Design the bevel pinion that passes a toy robot's drive from an upright shaft to its wheel axle.

The two axes cross at 90°, and that crossing is the datum. The mating bevel gear has 12 teeth of module 1 with 25° flanks; the ratio is 12 to 9. The upright shaft is 2 mm thick and knurled. It ends 3.3 mm above the datum and has a 3 mm shoulder at 6.5 mm. The housing's ceiling is at 6.6 mm, and its nearest side wall is 6.6 mm from the shaft.

The shaft turns at 275 rpm. With the wheels held, the stalled motor puts up to 116 mN m on it, and there is no clutch. The pair runs greased. We build 200,000 toys a year, with one pinion in each.

The stall decides this gear. At a mean pitch radius of 3.5 mm, 116 mN m makes a tooth force of 33 N. The nine teeth therefore get all the length there is: 2.8 mm along the shaft, which is 3.5 mm along the cone. I estimate 44 MPa of bending, while acetal yields at about 65; this is to be tested.

The teeth are straight, of module 1 with 25° flanks, and slightly shifted outwards, which thickens their roots. Their tips are cropped to 10.4 mm diameter.

A 0.4 mm hub behind the teeth bears on the shaft's shoulder, which sets the mesh without shims. The 1.97 mm bore is pressed over the knurl. Acetal is moulded with the parting at the gear's back, so the whole cone draws straight out of one half.

CAD program (build123d, mm):

```python
"""Turret pinion. Its back lies on z = 0, with the hub below and the apex above.

The apex, at z = 6.1, is the point where the axes cross; on the upright shaft the pinion sits the other way up.
"""

import math
from collections import namedtuple
from build123d import *

PRESS_BORE = 1.97
LEAD_IN = 0.3
COARSE, COARSE_BACKLASH, BEVEL_ANGLE, BEVEL_ADDENDUM, BEVEL_DEDENDUM = 1, 0.15, 25, 0.95, 1.15
TURRET_PINION = 9
AXLE_CROWN = 12
Bevel = namedtuple("Bevel", "teeth mate shift toe back hub radius")  # toe, back and hub are measured from the apex
PINION_BEVEL = Bevel(TURRET_PINION, AXLE_CROWN, 0.1, 3.3, 6.1, 6.5, 5.2)
WIDE_HUB = 5.2


def toward(way, length):
    return Vector(length, 0).rotate(Axis.Z, way)


UP = (Align.CENTER, Align.CENTER, Align.MIN)
DOWN = (Align.CENTER, Align.CENTER, Align.MAX)


def involute(angle):
    return math.tan(angle) - angle


def bevel_section(gear, distance):
    """The outline of a straight bevel gear, square to its axis at that distance from the apex; a tooth lies on +x."""
    cone, angle = math.atan2(gear.teeth, gear.mate), math.radians(BEVEL_ANGLE)
    # The teeth are involutes on the back cone
    pitch, slant = COARSE * gear.teeth / 2 / math.cos(cone), COARSE * math.hypot(gear.teeth, gear.mate) / 2
    base, root, tip = pitch * math.cos(angle), pitch + COARSE * (gear.shift - BEVEL_DEDENDUM), pitch + COARSE * (gear.shift + BEVEL_ADDENDUM)
    thick = COARSE * (math.pi / 2 + 2 * gear.shift * math.tan(angle)) - COARSE_BACKLASH / 2
    half = lambda r: math.degrees(thick / (2 * pitch) + involute(angle) - involute(math.acos(min(base / r, 1)))) / math.cos(cone)
    radius = lambda r: distance * math.tan(cone + math.atan((r - pitch) / slant))
    foot, edges = max(base, root + 0.25 * COARSE), []
    for k in range(gear.teeth):
        flank = lambda r, way, k=k: toward(360 * k / gear.teeth + way * half(r), radius(r))
        edges += [Edge.make_three_point_arc(*(flank(r, way) for r in (foot, pitch, tip))) for way in (-1, 1)]
        edges.append(Edge.make_line(flank(tip, -1), flank(tip, 1)))
        edges.append(Edge.make_three_point_arc(flank(foot, 1), toward(360 * (k + 0.5) / gear.teeth, radius(root)), flank(foot, -1, k + 1)))
    return Face(Wire(edges))


def bore(d, low, high, taper=0):
    """A through hole with a lead-in at both ends; with a taper it opens downward."""
    lead, wide = min(LEAD_IN, (high - low) / 8), d / 2 + taper * (high - low)
    with BuildPart() as hole:
        with BuildSketch(Plane.XZ):
            Polygon((0, low), (wide + lead, low), (wide, low + lead), (d / 2, high - lead), (d / 2 + lead, high), (0, high), align=None)
        revolve(axis=Axis.Z)
    return hole.part


gear = PINION_BEVEL

length, hub = gear.back - gear.toe, gear.hub - gear.back
with BuildPart() as wheel:
    for z in (0, length):
        with BuildSketch(Plane.XY.offset(z)):
            add(bevel_section(gear, gear.back - z))
    loft(ruled=True)
    Cylinder(gear.radius, length, align=UP, mode=Mode.INTERSECT)
    Cylinder(WIDE_HUB / 2, hub, align=DOWN)
    add(bore(PRESS_BORE, -hub, length), mode=Mode.SUBTRACT)

result = wheel.part
```
